Inside a robot's hollow upper arm, this plate carries two cable bundles, 10 and 12 mm thick, from one joint to the other. With its middle as datum, the joint axes are 92.5 mm to each side. There the bundles rise from 42 mm bores that end 29 mm below the plate, and bend over onto it at no less than 25 mm radius. At each end a rubber edge strip, 66 mm long and glued on, guards them from the plate's cut edge. They lie lengthwise at 10 mm to one side and 11 mm to the other, each in a clip with an M4 screw 8 mm beyond the bundle and a tie 11 mm before and after. Four posts with M3 threads stand at ±30 and ±29 mm; M3 standoffs for two guides go at ±48.5 and ±26 mm, and an M4 earth point is needed. The plate enters through an oval opening 265 × 72 mm; 300 a year.

The back cannot be reached once the plate is in, so all nuts are fixed to the plate: four M3 clinch nuts for the guides' standoffs, and three M4 for the two clips and the earth. Clinch nuts need a ductile sheet, hence 2 mm DC01, laser-cut and yellow zinc plated, which also conducts for the earth point.

The plate is 144 × 70 mm, just narrow enough for the 72 mm opening. Each end is cut out to a 38 mm radius round its joint axis. That gives the bundles room to come up from the bore and turn onto the plate in a bend of about the same radius, and still leaves 109 mm of plate along the middle.

Eight slots of 4 × 2 mm, one on each side of a bundle at every tie, let the ties pass round it. Four 3.4 mm holes take the screws into the posts.

CAD program (FreeCAD, mm):

```python
"""Connector plate. The origin is on one joint axis, at the plate's underside; the plate's middle is at x = 92.5, and the bundles lie on its upper face."""

import math
import FreeCAD as App
import Part
from FreeCAD import Vector

ARM_LENGTH = 185
CLEAR = {2: 2.4, 3: 3.4, 4: 4.5, 8: 9}
CLINCH_HOLE = {3: 4.2, 4: 5.4}
PLATE_T = 2
PLATE_SIZE = (144, 70)
PLATE_BITE = 38
PLATE_ROUND = 1.5
PLATE_SCREWS = (60, 58)
GUIDE_SCREW = (44, 26)
CLIPS = {"Motor": (10, 10), "Tool": (12, -11)}  # bundle, place across the arm
CLIP_REACH = 8
CLIP_TIES, TIE_SLOT = 11, (4, 2)  # a cable tie on each side of a clip
ARM_EARTH = (47, 0)


def corners(length, width, centre=(0, 0)):
    return [(centre[0] + i * length / 2, centre[1] + j * width / 2) for i, j in ((-1, -1), (1, -1), (1, 1), (-1, 1))]


ARM_MID = (ARM_LENGTH / 2, 0)
GUIDE_SCREWS = corners(ARM_LENGTH - 2 * GUIDE_SCREW[0], 2 * GUIDE_SCREW[1], ARM_MID)
CLIP_SCREWS = [(ARM_MID[0], at + math.copysign(d / 2 + CLIP_REACH, at)) for d, at in CLIPS.values()]
UP = Vector(0, 0, 1)


def prism(edges):
    wire = Part.Wire([e.toShape() for e in edges])
    return Part.Face(wire).extrude(UP * PLATE_T)


def plate_end(side):
    """The edges of one end from +y to -y, with its bite and rounded corners; side is -1 at the origin's joint, 1 at the other."""

    def at(x, y):
        return Vector(ARM_MID[0] + side * (ARM_MID[0] - x), y, 0)

    r = PLATE_ROUND
    end = ARM_MID[0] - PLATE_SIZE[0] / 2
    top = PLATE_SIZE[1] / 2
    # the round between the end and the bite: its centre, and where it meets the bite
    cx = end + r
    cy = math.sqrt((PLATE_BITE + r) ** 2 - cx ** 2)
    tx, ty = (c * PLATE_BITE / (PLATE_BITE + r) for c in (cx, cy))
    middle = (math.pi + math.atan2(cy, cx) + math.pi) / 2
    mx, my = cx + r * math.cos(middle), cy + r * math.sin(middle)
    k = r * math.sqrt(0.5)

    def horn(j):
        """The edges from the long side to the bite; j is the side's sign in y."""
        return [
            Part.Arc(at(cx, j * top), at(cx - k, j * (top - r + k)), at(end, j * (top - r))),
            Part.LineSegment(at(end, j * (top - r)), at(end, j * cy)),
            Part.Arc(at(end, j * cy), at(mx, j * my), at(tx, j * ty)),
        ]

    bite = Part.Arc(at(tx, ty), at(PLATE_BITE, 0), at(tx, -ty))
    return horn(1) + [bite] + horn(-1)[::-1]


def pins(points, d):
    return [Part.makeCylinder(d / 2, PLATE_T + 2, Vector(x, y, -1)) for x, y in points]


def slot(x, y):
    length, width = TIE_SLOT
    r = width / 2
    a = length / 2 - r
    return prism([
        Part.LineSegment(Vector(x - a, y - r, 0), Vector(x + a, y - r, 0)),
        Part.Arc(Vector(x + a, y - r, 0), Vector(x + a + r, y, 0), Vector(x + a, y + r, 0)),
        Part.LineSegment(Vector(x + a, y + r, 0), Vector(x - a, y + r, 0)),
        Part.Arc(Vector(x - a, y + r, 0), Vector(x - a - r, y, 0), Vector(x - a, y - r, 0)),
    ])


def connector_plate():
    half = PLATE_SIZE[0] / 2 - PLATE_ROUND
    low, high = [
        Part.LineSegment(Vector(ARM_MID[0] - half, y, 0), Vector(ARM_MID[0] + half, y, 0))
        for y in (-PLATE_SIZE[1] / 2, PLATE_SIZE[1] / 2)
    ]
    outline = plate_end(-1) + [low] + plate_end(1)[::-1] + [high]
    holes = pins(corners(*PLATE_SCREWS, ARM_MID), CLEAR[3])
    holes += pins(GUIDE_SCREWS, CLINCH_HOLE[3])
    holes += pins([*CLIP_SCREWS, ARM_EARTH], CLINCH_HOLE[4])
    holes += [slot(*p) for d, at in CLIPS.values() for p in corners(2 * CLIP_TIES, d, (ARM_MID[0], at))]
    return prism(outline).cut(holes)


result = connector_plate()
Part.show(result)
```
